In a rice sheet machine a plastic blade slides backward through a hanging sheet, 200 mm wide, and shuts on this part. Datum: the axis of the two front support pins; distances run back and up from it.

- Pins: 5 mm, one pair on the datum, one 51 behind. Their ends are usable from 104 to 109.8 mm either side of the middle.
- Blade: its 0.4 mm edge lands 15.6 behind, 9.5 above, with 75 N spread over 204 mm. The two must meet along the whole width.
- A 50 mm roller turns 36.5 behind, 45.5 above. Rice must not ride round it.
- A table passes 15.5 below.
- It lifts off without tools once the roller is out, yet can't rise in use.
- Washed daily; 1,500 a year.

Straightness decides the shape. A plain wall 22 high and 3.5 thick would bow by centimetres under 75 N. So a deck, also 3.5 thick, runs back from it at the blade's height, with a rib under its rear edge. Together they bow by about 0.06 mm.

Moulded acetal gives the blade a tough, slippery face and makes wall, deck and scraper in one piece. Side lugs sit on the pins in notches open downward, so the board lifts off. The front notches locate it; the rear ones are 2 mm longer and only carry, so shrinkage can't make it bind.

The roller keeps the board down. Above the wall a scraper 198 wide reaches to 0.5 mm from the roller, with its back bevelled away. If the whole board or its front rises, this edge meets the roller first, after 0.8 mm at most. If only the back rises, the edge swings away from the roller, and two round studs that end 1 mm under it stop the board. The cut pushes 9.5 mm above the pins, and so tends to lift the board's front with 75 × 9.5 / 51 = 14 N. The roller must therefore stand still during the cut, or it rubs on the scraper.

Behind the wall, the inner corners between wall, deck, rear rib and lugs are rounded to 1.5 mm for washing. Sharp ones would hold rice, so the scraper's ends and the places where the lugs meet the wall's front have the same 1.5 mm. The wall runs out to the deck's ends and makes no corner there; its top slopes down to them, which lets the board out past a bearing. The stops under the roller are studs because ribs would make corners with both wall and deck. A stud has only its foot to round, also to 1.5 mm.

The part in build123d (millimetres):

```python
"""Cutting board.

x runs across from the middle, y back and z up. The datum, the axis of the front pins, lies at y = 112, z = 78.5.
"""

import math
from build123d import *

def tan(degrees):
    return math.tan(math.radians(degrees))


def polar(centre, distance, degrees):
    return centre[0] + distance * math.cos(math.radians(degrees)), centre[1] + distance * math.sin(math.radians(degrees))


LEFT, RIGHT = -1, 1
SKIN = 3
COVE = SKIN / 2  # inside corners between moulded walls
LEAST_DRAFT = 0.6
ROLLER_D = 50
LOWER_GAP = 9.5
LOWER_FRONT = (89, 124)
LOWER_REAR = polar(LOWER_FRONT, ROLLER_D + LOWER_GAP, 0)
STAND_PINS, STAND_FACE, STAND_X, STAND_Z, STAND_WALL = [(112, 78.5), (163, 78.5)], 127.6, (106, 109.5), (75, 84.5, 97), 3.5
SCRAPER_HALF, SCRAPER_TOP, SCRAPER_LAND, SCRAPER_BEVEL = 99, 108.4, 0.5, 27
ADD = Mode.ADD
CUT = Mode.SUBTRACT


def level(z):
    return Plane.XY.offset(z)


def across(x):
    """Sketch plane with (y, z) as its axes."""
    return Plane.YZ.offset(x)


def outline(points, radius=0):
    """A closed outline. A point (u, v, r) has a corner radius of its own."""
    area = sum(a[0] * b[1] - a[1] * b[0] for a, b in zip(points, [*points[1:], points[0]]))
    points = points if area > 0 else points[::-1]
    with BuildSketch() as sketch:
        Polygon(*[p[:2] for p in points], align=None)
        for p in points:
            if r := p[2] if len(p) > 2 else radius:
                fillet(sketch.vertices().sort_by_distance((p[0], p[1], 0))[0], r)
    return sketch.sketch.face()


def oblong(u0, u1, v0, v1, radius=0):
    return outline([(u0, v0), (u1, v0), (u1, v1), (u0, v1)], radius)


def prism(plane, shape, depth, mode=ADD):
    return extrude(plane * shape, depth, dir=plane.z_dir, mode=mode)


def blend(sections):
    """A solid with straight flanks through (plane, outline) pairs."""
    return Solid.make_loft([(plane * shape).outer_wire() for plane, shape in sections], ruled=True)


def rib(plane, u0, u1, v0, v1, height):
    """A rib that stands on the plane, with draft."""
    lean = abs(height) * tan(LEAST_DRAFT)
    return blend([(plane, oblong(u0, u1, v0, v1)), (plane.offset(height), oblong(u0 + lean, u1 - lean, v0 + lean, v1 - lean))])


def at_height(edges, z):
    return edges.filter_by_position(Axis.Z, z - 0.01, z + 0.01)


def pin_notch(axis, d, run, slack=0):
    """Open downward; with slack it is drawn out so far each way."""
    (y, z), r = axis, d / 2 + 0.1
    with BuildSketch() as notch:
        with Locations(axis):
            SlotCenterToCenter(2 * slack, 2 * r) if slack else Circle(r)
        half, foot = r + slack, r + slack + run * tan(4)
        add(outline([(y - half, z), (y + half, z), (y + foot, z - run), (y - foot, z - run)]))
    return notch.sketch.face()


def stand_notches():
    """The front pins locate the board; the rear ones only carry it."""
    return [Solid.extrude(across(-140) * pin_notch(pin, 5, 5, slack), (280, 0, 0)) for pin, slack in zip(STAND_PINS, (0, 1))]


def lug_root(side):
    """It rounds a lug's front part into the wall, in flats of 18 degrees. Its ends lie 0.05 deep in both."""
    (inner, outer), (foot, top, _) = STAND_X, STAND_Z

    def section(turn):
        y, grow = polar((STAND_FACE + 0.05 - COVE, COVE - 0.05), COVE, turn)
        plane = Plane((0, y, top), x_dir=(1, 0, 0), z_dir=(0, -1, -tan(LEAST_DRAFT)))  # parallel to the wall's lower face
        low, lean = (foot - top) / plane.y_dir.Z, (top - foot) * tan(LEAST_DRAFT)
        return plane, outline([(side * (inner - grow + lean), low), (side * (outer - 0.2), low), (side * (outer - 0.2), grow), (side * (inner - grow), grow)])
    return blend([section(turn) for turn in range(-90, 1, 18)])


(x0, x1), (z0, z1, z2), middle = STAND_X, STAND_Z, level(STAND_Z[1])
front, back = STAND_PINS[0][0] - 8, STAND_PINS[1][0] + 8
with BuildPart() as board:
    # Wall and scraper are one upright, as wide as the deck; its upper ends are cut to shape below.
    for x, z in ((x0 + 1, z0), (x1, SCRAPER_TOP)):
        add(rib(middle, -x, x, STAND_FACE, STAND_FACE + STAND_WALL, z - z1))
    # A deck at the blade's height, with a rib under its back, takes the cut to the pins.
    add(rib(middle, -x1, x1, STAND_FACE + 1, back, STAND_WALL))
    add(rib(middle, -x0 - 1, x0 + 1, back - 3, back, z0 - z1))
    for side in (LEFT, RIGHT):
        add(rib(middle, *sorted((side * x0, side * x1)), front, back, z0 - z1))
    within = lambda edge: abs(edge.center().X) < x0 + 0.5 and STAND_FACE + 1 < edge.center().Y < back - 2
    fillet(board.edges().filter_by(within).filter_by_position(Axis.Z, z0 + 1, z1 + STAND_WALL + 0.1), COVE)
    fillet(at_height(board.edges(), z1 + STAND_WALL).sort_by(Axis.Y)[-1], 2 * COVE)
    # Two round studs end 1 under the rear roller, and stop the board if only its back rises. Otherwise the scraper meets that roller first.
    high = LOWER_REAR[1] - ROLLER_D / 2 - 1 - z1 - STAND_WALL
    with Locations(*[(side * 85, LOWER_REAR[0], z1 + STAND_WALL) for side in (LEFT, RIGHT)]):
        Cone(2 + high * tan(LEAST_DRAFT), 2, high, align=(Align.CENTER, Align.CENTER, Align.MIN))
    fillet(at_height(board.edges().filter_by(GeomType.CIRCLE), z1 + STAND_WALL), COVE)
    # Beside the scraper the wall's top slopes down to the deck's ends, from a rounded corner.
    for side in (LEFT, RIGHT):
        prism(Plane.XZ, outline([(side * SCRAPER_HALF, z2, COVE), (side * (x1 + 1), z2 - 8), (side * (x1 + 1), SCRAPER_TOP + 1),
                                 (side * (SCRAPER_HALF - 0.2), SCRAPER_TOP + 1)]), -back, CUT)
        add(lug_root(side))
    # The scraper's edge stands 0.5 off that roller, and its back is bevelled away from it.
    edge = STAND_FACE + (SCRAPER_TOP - z1) * tan(LEAST_DRAFT) + SCRAPER_LAND
    prism(across(-x0), outline([(edge, SCRAPER_TOP), (edge + 6 * tan(SCRAPER_BEVEL), SCRAPER_TOP - 6), (edge + 6, SCRAPER_TOP)]), 2 * x0, CUT)
    add(stand_notches(), mode=CUT)

result = board.part
```
